One lengthwise half of a class II handheld induction heater's housing. Millimetres: x back from the nose, y out from the seam, z up from the axis.

- 10,000 a year; IP20; 400 long, grip at most 75 across; air flows tail to nose.
- Other half: twelve 2.9 mm screws at x/z 391/30, 379/-30, 350/±25, 320/25, 271/-25, 170/±30.5, 91/±30.5, 11/±27.5.
- Fan 40x40x10: centre x=379, z=9.5.
- Mains inlet 27x19.5: tail wall, z=-21.
- Hanging loop: tongue 4x15 at y=26.5, z=-2.5; eye 6.7 at x=382; pull 25 N.
- Mains board 194x42x1.6: from x=174, back at y=16.6; screws at x/z 364/-17, 179/4.
- Transformer core 62x59.8x21.6: centre x=128, in 1.35 foam.
- Carrier bars 4x62x11: x=16-20 and 70-74, 46 N each from knob torque; terminals between them reach 100 °C.
- Terminals, finned: x=20-70, 36 high, out to y=29; insulator between them 3 thick, 48 high, x=30-70.
- Switch plate 27x20.4x3: x=190, top z=28.5.
- Lens: neck 11, flange 14, on axis.
- Coil bush: neck 8, body 11, y=17.5.
- Knob hub 13: x=26.

The housing encloses a mains board and must be class II, so this half is flame-retardant PC-ABS. At 10,000 a year it is injection moulded. Ribs for the fan, core and board open towards the seam, so those parts lie in from the side. Slides form the openings at nose and tail.

The wall is nominally 2.5 mm. Cross ribs thicken towards the wall for draft. Seam bosses are 6.2 mm across with 2.3 mm pilots, and webs tie them to the wall. A lip 1.5 mm high locates the other half.

Knob torque arrives through the carrier bars. Their pockets taper to 10.92 mm, so the 11 mm bars wedge tight as the screws close the housing. The pocket cheeks start 1.5 mm from the hot terminals.

The loop's post takes 25 N at 9.3 mm from the wall. With a section modulus of 26 mm³, that is 25 x 9.3 / 26 = 9 MPa at its root.

The part in CadQuery (millimetres):

```python
"""Boss shell. x = 0 is the nose and x is negative towards the tail: the brief's x=26 is -26 here."""

import math
import cadquery as cq

LENGTH, AXIS = 400, 37.5
TAIL = (36.5, (24.5, 32), (36.5, 20), 1, 1.8, 4)
GRIP = (30.5, (12.4, 30.2), (30.2, 12.4), 0, 0, 2)
NECK = (29.5, (23, 27.5), (32.5, 19), 0.3, 2, 4)
BARREL = (AXIS, (21.5, 32.5), (32.5, 19), 1, 2, 4)
NOSE = (25.5, (19, 22.5), (25, 16), 0.5, 2, 7)
STATIONS = [(-LENGTH, TAIL, 0), (-371, TAIL, -0.2), (-355, GRIP, -0.2), (-198, GRIP, 0.1),
            (-179, NECK, 0.5), (-175, BARREL, 0.5), (-11, BARREL, -0.5), (0, NOSE, -0.5)]
CREASE_R = 2
VALLEYS, VALLEY_DEPTH, VALLEY_LEAN, LEDGE = [(-153, -104), (-76, -28)], 2.3, 15, (24, 26)  # between the barrel's three bands
SCOOP_AT, SCOOP_R = (37.5, 32.5), 14
FLAT_X, FLAT_R = (-334, -219), 31.3  # flats along the grip's eight edges
PANEL_X, PANEL_H, PANEL_DEPTH = (-173.5, -15.5), 33, 0.5
SEAT_X, SEAT_Z = (-202, -179.8), 28.5
GUARD_Y, GUARD_TOP, GUARD_ENDS = 10.5, 2, [(-197.5, 29, 3), (-176, 35, 7)]  # fins beside the button: x, height, foot
NOSE_VENTS, NOSE_SPOKES = [(11.5, 15.3), (18.5, 22.5)], (5, 11.5)  # radii of the slots; upright and level spoke
TAIL_VENTS, TAIL_SPOKES = [(4.5, 7.5), (10, 13), (15.5, 18.5)], (4, 2.5)
WALL, DRAFT, FINE_DRAFT, RIB, PLAY = 2.5, 1, 0.6, 1, 0.1
FIT = 0.25  # round the lip and bought parts
LIP_W, LIP_H = 1, 1.5
SCREWS = [(-391, 30), (-379, -30), (-350, 25), (-350, -25), (-320, 25), (-271, -25),
          *[(x, way * z) for x, z in ((-170, 30.5), (-91, 30.5), (-11, 27.5)) for way in (1, -1)]]
BOSS_D = 6.2
PILOT_D = 2.3
PILOT_DEPTH = 20
CLEAR_D = 3.2
BUTTON_X = -190
PLATE_L, PLATE_W, PLATE_T, PLATE_LAP, JAW = 27, 20.4, 3, 2.2, 1.5
LENS_D = 14
LENS_SUNK = 0.3
BUSH_D = 8
SOCKET_Y = 17.5
LENS_T = 1.2
LENS_NECK = 11
BUSH_BODY_D = 11
TERMINAL_X, TERMINAL_L, TERMINAL_H, TERMINAL_Y, HUB_H, HOT_GAP = -20, 50, 36, 29, 11, 1.5
INSULATOR_H = 48
INSULATOR_T = 3
TERMINAL_END = TERMINAL_X - TERMINAL_L
LEAD_X = -54
CARRIER_Y = 31
CARRIER_T = 4
POCKET_L, POCKET_DEPTH, CHEEK, CRUSH = 3.5, 16.5, 1.3, 0.04  # the carriers' ends wedge into tapered pockets as the shells are screwed shut
CARRIERS = [(TERMINAL_X, 1, 10), (TERMINAL_END, -1, POCKET_L)]  # inner face, way out, length of the pocket's cheeks; the front ones cradle the bush too
KNOB_X = -26
COLLAR_D, COLLAR_BORE, COLLAR_Y = 17, 14.2, 35.5  # the hub runs free in it, with or without a coil
LOOP_Y = 26.5
LOOP_Z = -2.5
LOOP_T = 4
TONGUE_W = 15
EYE_X = 18
CORE_X = -128
CORE_W = 59.8
CORE_L = 31
CORE_T = 21.6
WINDOW_L = 22.5
FOAM_SQUEEZED = 1.35
FAN_X, FAN_Z, FAN_W, FAN_T = -379, 9.5, 40, 10
INLET_Z = -21
INLET_W = 27
INLET_H = 19.5
INLET_PITCH = 14
BOARD_X = -368
BOARD_Y = 16.6
BOARD_HOLES, BOARD_RIBS = [(4, -17), (189, 4)], (75, 134)
STOP, STOP_Y, GUSSET_L, GUSSET_PITCH = RIB / 2 + 0.5, 25, 7, 12
FAN_MOUTH, TONGUE_WAY = (0, 40, FAN_W / 2 - 3), (LOOP_Z, TONGUE_W / 2 + FIT, LOOP_Y + LOOP_T / 2 + FIT)
RIBS = [(FAN_X, (FAN_Z, FAN_W / 2 + FIT, FAN_W / 2 + FIT), (INLET_Z, 4.5, INLET_PITCH / 2 + 3.5), TONGUE_WAY),
        (FAN_X + FAN_T / 2 + STOP, FAN_MOUTH), (FAN_X - FAN_T / 2 - STOP, FAN_MOUTH, TONGUE_WAY),
        *[(CORE_X + way * (WINDOW_L + 2), (0, CORE_T / 2 + FOAM_SQUEEZED, CORE_W / 2 + FOAM_SQUEEZED), (0, 40, 16)) for way in (1, -1)],
        *[(CORE_X + way * (CORE_L + STOP), (0, 40, STOP_Y)) for way in (1, -1)],
        (LEAD_X + 10, (0, TERMINAL_H / 2 + HOT_GAP, 40), (2, INSULATOR_H / 2 + 3.5, INSULATOR_T / 2 + HOT_GAP)),  # leads the air through the fins
        *[(x + way * (CARRIER_T + RIB / 2 + 0.35), (0, 40, SOCKET_Y + BUSH_BODY_D / 2 + PLAY)) for x, way, _ in CARRIERS]]


def slope(degrees):
    return math.tan(math.radians(degrees))


def roof(section, inset):
    """The two ends of a section's roof, which starts 1 beyond the seam."""
    top, (y, z) = section[:2]
    return (-1, top - inset + slope(2)), (y - 0.45 * inset, z - inset)


def crowned(path, end, crown):
    """Goes on to end, bulging by crown."""
    return path.sagittaArc(end, crown) if crown else path.lineTo(*end)


def half_section(x, section, inset):
    _, _, (y, z), roof_crown, side_crown, radius = section
    seam, corner = roof(section, inset)
    upper, lower = [(y - inset, way * (z - 0.4 * inset)) for way in (1, -1)]
    path = cq.Workplane("YZ", origin=(x, 0, 0)).moveTo(*seam)
    path = crowned(path, corner, roof_crown).lineTo(*upper)
    path = crowned(path, lower, side_crown).lineTo(corner[0], -corner[1])
    path = crowned(path, (seam[0], -seam[1]), roof_crown).close()
    face = cq.Face.makeFromWires(path.val())
    return face.fillet2D(radius, [v for v in face.Vertices() if v.Y > 0])


def valley(x0, x1, inset):
    """The dips between two bands, above and below, with a ledge on the flank and a ramp at each end."""
    seam, corner = roof(BARREL, VALLEY_DEPTH + inset)
    ledge = (LEDGE[0] - 0.45 * inset, LEDGE[1] - inset)
    outline = (seam, corner, ledge, (36, ledge[1] - 3), (36, 45), (-1, 45))
    points = [(y, (z - AXIS) / math.cos(math.radians(VALLEY_LEAN))) for y, z in outline]
    path = cq.Workplane("YZ").moveTo(*points[0]).sagittaArc(points[1], BARREL[3])
    for point in points[2:]:
        path = path.lineTo(*point)
    face = cq.Face.makeFromWires(path.close().val())
    profile = face.fillet2D(BARREL[5], [v for v in face.Vertices() if abs(v.Y - corner[0]) < 0.01]).outerWire()
    rear, front = [profile.moved(cq.Location((x + way * (0.35 * inset + 0.6), 0, AXIS), (0, 1, 0), way * VALLEY_LEAN))
                   for x, way in ((x0, -1), (x1, 1))]
    ramps = [rear.translate(cq.Vector(-5, 1.5, 4)), rear, front, front.translate(cq.Vector(5, 1.5, 4))]
    return cq.Workplane(obj=cq.Solid.makeLoft(ramps, True)).mirror("XY", union=True)


def hull(inset):
    """The solid +y half of the housing, inset from its outside."""
    sections = [half_section(x + shift * inset, section, inset).outerWire() for x, section, shift in STATIONS]
    body = cq.Workplane(obj=cq.Solid.makeLoft(sections, True)).clean()
    for x, _, _ in [] if inset else STATIONS[:2] + STATIONS[-2:]:
        body = body.edges().filter(lambda e: abs(e.Center().x - x) < 0.1 and e.Center().y > 0).fillet(CREASE_R)
    for x0, x1 in VALLEYS:
        body = body.cut(valley(x0, x1, inset))

    # scoops in the tail's corners
    body = body.cut(
        cq.Workplane("YZ", origin=(-LENGTH, 0, 0))
        .pushPoints([SCOOP_AT, (SCOOP_AT[0], -SCOOP_AT[1])])
        .circle(SCOOP_R + inset)
        .extrude(45, both=True)
    )

    # flats on the grip
    (x0, x1), low = FLAT_X, FLAT_R - inset
    flat = (
        cq.Workplane("XY")
        .polyline([(x0, low), (x1, low), (x1 + 4, low + 3), (x0 - 4, low + 3)])
        .close()
        .extrude(8, both=True)
    )
    for k in range(-2, 2):
        body = body.cut(flat.rotate((0, 0, 0), (1, 0, 0), 22.5 + 45 * k))

    # the button's seat
    x0, x1, low = SEAT_X[0] - inset / 2, SEAT_X[1] + inset / 2, SEAT_Z - inset
    seat = (
        cq.Workplane("XZ")
        .polyline([(x0, low), (x1, low), (x1 + 6, low + 10), (x0 - 6, low + 10)])
        .close()
        .extrude(30, both=True)
    )
    body = body.cut(seat.rotate((0, 0, 0), (1, 0, 0), -DRAFT) if inset else seat)

    # seam, and end walls that are drafted inside
    end, lean = (inset, 45 * slope(FINE_DRAFT)) if inset else (-1, 0)
    return body.intersect(
        cq.Workplane("XY")
        .polyline([(end - LENGTH, 0), (-end, 0), (-end - lean, 45), (end + lean - LENGTH, 45)])
        .close()
        .extrude(45, both=True)
    )


cavity = hull(WALL)
mid_wall = hull(WALL / 2)


def peg(at, d, y0, y1, taper=FINE_DRAFT):
    """A boss or cored hole along y, d across at y0."""
    x, z = at
    return cq.Solid.makeCone(d / 2, d / 2 + (y1 - y0) * slope(taper), y1 - y0, cq.Vector(x, y0, z), cq.Vector(0, 1, 0))


def block(at, length, width, y0, y1):
    """A block along y, length by width at y0, that widens towards y1."""
    x, z = at
    growth = 2 * abs(y1 - y0) * slope(FINE_DRAFT)
    return (
        cq.Workplane("XZ", origin=(x, y0, z))
        .rect(length, width)
        .workplane(offset=y0 - y1)
        .rect(length + growth, width + growth)
        .loft(ruled=True)
    )


def rib(x, *windows):
    root = RIB / 2 + 40 * slope(FINE_DRAFT)
    plate = (
        cq.Workplane("XY")
        .polyline([(x - RIB / 2, 0), (x + RIB / 2, 0), (x + root, 40), (x - root, 40)])
        .close()
        .extrude(38, both=True)
    )
    for z, half, depth in windows:
        mouth = half + depth * slope(FINE_DRAFT)
        plate = plate.cut(
            cq.Workplane("YZ", origin=(x, 0, 0))
            .polyline([(0, z - mouth), (depth, z - half), (depth, z + half), (0, z + mouth)])
            .close()
            .extrude(2, both=True)
        )
    return plate


def grille(slots, spokes):
    """Rings of slots, parted by two spokes."""
    sketch = cq.Sketch()
    for inner, outer in reversed(slots):
        sketch = sketch.circle(outer).circle(inner, mode="s")
    return (
        sketch.rect(spokes[0], 50, mode="s")
        .rect(50, spokes[1], mode="s")
        .reset()
        .vertices()
        .fillet(1)
        .reset()
    )


def props():
    """Gussets behind the transformer's stops, pockets for the carriers, jaws for the switch plate and a post for the loop."""
    solid = cq.Workplane("XY")
    for way in (1, -1):
        for z in (-GUSSET_PITCH / 2, GUSSET_PITCH / 2):
            solid = solid.union(
                cq.Workplane("YZ", origin=(CORE_X + way * (CORE_L + STOP), 0, z))
                .polyline([(STOP_Y, -0.6), (35, -0.75), (35, 0.75), (STOP_Y, 0.6)])
                .close()
                .extrude(way * GUSSET_L)
            )
    floor, mouth = CARRIER_Y - CRUSH, HUB_H - 2 * CRUSH + 2 * POCKET_DEPTH * slope(FINE_DRAFT)
    for x, way, length in CARRIERS:
        cheeks, pad = [x + way * (HOT_GAP + span / 2) for span in (length, POCKET_L)]
        for side in (1, -1):
            y = floor - POCKET_DEPTH
            solid = solid.union(block((cheeks, side * (mouth + CHEEK) / 2), length, CHEEK, y, y + 20))
        solid = solid.union(block((pad, 0), POCKET_L, mouth, floor, floor + 20))
    for way in (1, -1):
        x = BUTTON_X + way * (PLATE_L + JAW - PLATE_LAP) / 2
        solid = solid.union(block((x, SEAT_Z - 2), PLATE_LAP + JAW, PLATE_T + JAW + 0.5, 0, 30))
    eye = (EYE_X - LENGTH, LOOP_Z)
    solid = solid.union(peg(eye, BOSS_D, FAN_W / 2 + FIT, 40))
    solid = solid.cut(peg(eye, CLEAR_D, FAN_W / 2, 35, -FINE_DRAFT))
    return solid.intersect(mid_wall)


def half_shell(inside):
    """What both shells share, as the +y half; inside: the bosses, ribs and lip of this one."""
    fin = [
        cq.Wire.makePolygon(
            [cq.Vector(x, y, z) for y, z in ((GUARD_Y, SEAT_Z - 1), (GUARD_Y + foot, SEAT_Z - 1),
                                             (GUARD_Y + GUARD_TOP, top), (GUARD_Y + 0.3, top))],
            close=True,
        )
        for x, top, foot in GUARD_ENDS
    ]
    shell = hull(0).union(cq.Solid.makeLoft(fin, True))

    # recess for the rating label
    panel_l = PANEL_X[1] - PANEL_X[0]
    recess = (
        cq.Workplane("YZ", origin=(PANEL_X[0], 20, 0))
        .rect(40, PANEL_H)
        .extrude(panel_l)
        .cut(cq.Solid.extrudeLinear(half_section(PANEL_X[0], BARREL, PANEL_DEPTH), cq.Vector(panel_l, 0, 0)))
    )
    shell = shell.cut(recess)

    shell = shell.union(peg((KNOB_X, 0), COLLAR_D, CARRIER_Y, COLLAR_Y, -DRAFT)).cut(cavity)
    fittings = [*(rib(*row).intersect(mid_wall).val() for row in RIBS), props().val(), *inside]
    shell = shell.union(cq.Workplane("XY").newObject(fittings))

    # nose: air outlet, lamp and coil socket
    depth = WALL + 0.4
    shell = (
        shell.cut(cq.Workplane("YZ").placeSketch(grille(NOSE_VENTS, NOSE_SPOKES)).extrude(-depth))
        .cut(cq.Workplane("YZ").circle(LENS_NECK / 2 + PLAY).extrude(-depth))
        .cut(cq.Workplane("YZ", origin=(0, SOCKET_Y, 0)).circle(BUSH_D / 2 + PLAY).extrude(-depth))
        .cut(cq.Workplane("YZ").circle(LENS_D / 2 + PLAY).extrude(-LENS_SUNK - LENS_T))
    )
    rim = LENS_D / 2 + 2 * LENS_SUNK
    shell = shell.cut(
        cq.Solid.makeCone(rim, rim - 2 * LENS_SUNK * slope(60), 2 * LENS_SUNK, cq.Vector(0, 0, 0), cq.Vector(-1, 0, 0))
    )

    # tail: air intake, mains inlet and the loop's slot
    shell = (
        shell.cut(
            cq.Workplane("YZ", origin=(-LENGTH, 0, FAN_Z))
            .placeSketch(grille(TAIL_VENTS, TAIL_SPOKES))
            .extrude(depth)
        )
        .cut(
            cq.Workplane("YZ", origin=(-LENGTH, 0, INLET_Z))
            .rect(INLET_W + 2 * PLAY, INLET_H + 2 * PLAY)
            .extrude(depth)
            .edges("|X")
            .fillet(3)
        )
        .cut(
            cq.Workplane("YZ", origin=(-LENGTH, LOOP_Y, LOOP_Z))
            .rect(LOOP_T + 2 * PLAY, TONGUE_W + 2 * PLAY)
            .extrude(depth)
        )
    )

    # the switch plate's grooves
    y = PLATE_W / 2 + PLAY
    shell = shell.cut(block((BUTTON_X, SEAT_Z - PLATE_T / 2), PLATE_L + PLAY, PLATE_T + PLAY, y, y - PLATE_W))
    return shell.cut(peg((KNOB_X, 0), COLLAR_BORE, TERMINAL_Y, 40, DRAFT))


def bosses():
    """The screw bosses, each tied to the wall by a web."""
    posts = cq.Workplane("XY")
    for x, z in SCREWS:
        web = (
            cq.Workplane("XY", origin=(0, 0, z))
            .polyline([(x - 0.8, 0), (x + 0.8, 0), (x + 1.1, 25), (x - 1.1, 25)])
            .close()
            .extrude(math.copysign(10, z))
        )
        posts = posts.union(peg((x, z), BOSS_D, 0, 30)).union(web)
    return posts.intersect(mid_wall)


posts = [(BOARD_X + x, BOARD_Y, z) for x, z in BOARD_HOLES]
board_seat = cq.Workplane("XY")
for x, y, z in posts:
    board_seat = board_seat.union(peg((x, z), BOSS_D, y, y + 20))
for x in BOARD_RIBS:
    board_seat = board_seat.union(rib(BOARD_X + x, (0, 40, BOARD_Y)))
board_seat = board_seat.intersect(mid_wall)

# cored down to the wall
pilots = cq.Workplane(
    obj=cq.Compound.makeCompound(
        [peg((x, z), PILOT_D, y, y + PILOT_DEPTH, -FINE_DRAFT) for x, y, z in [*[(x, 0, z) for x, z in SCREWS], *posts]]
    )
).intersect(cavity)

lip_outside, lip_inside = [
    cq.Solid.extrudeLinear(body.faces("<Y").val(), cq.Vector(0, -LIP_H, 0)) for body in (hull(WALL - LIP_W), cavity)
]
lip = lip_outside.cut(lip_inside)

result = half_shell([bosses().val(), board_seat.val(), lip]).cut(pilots)
```
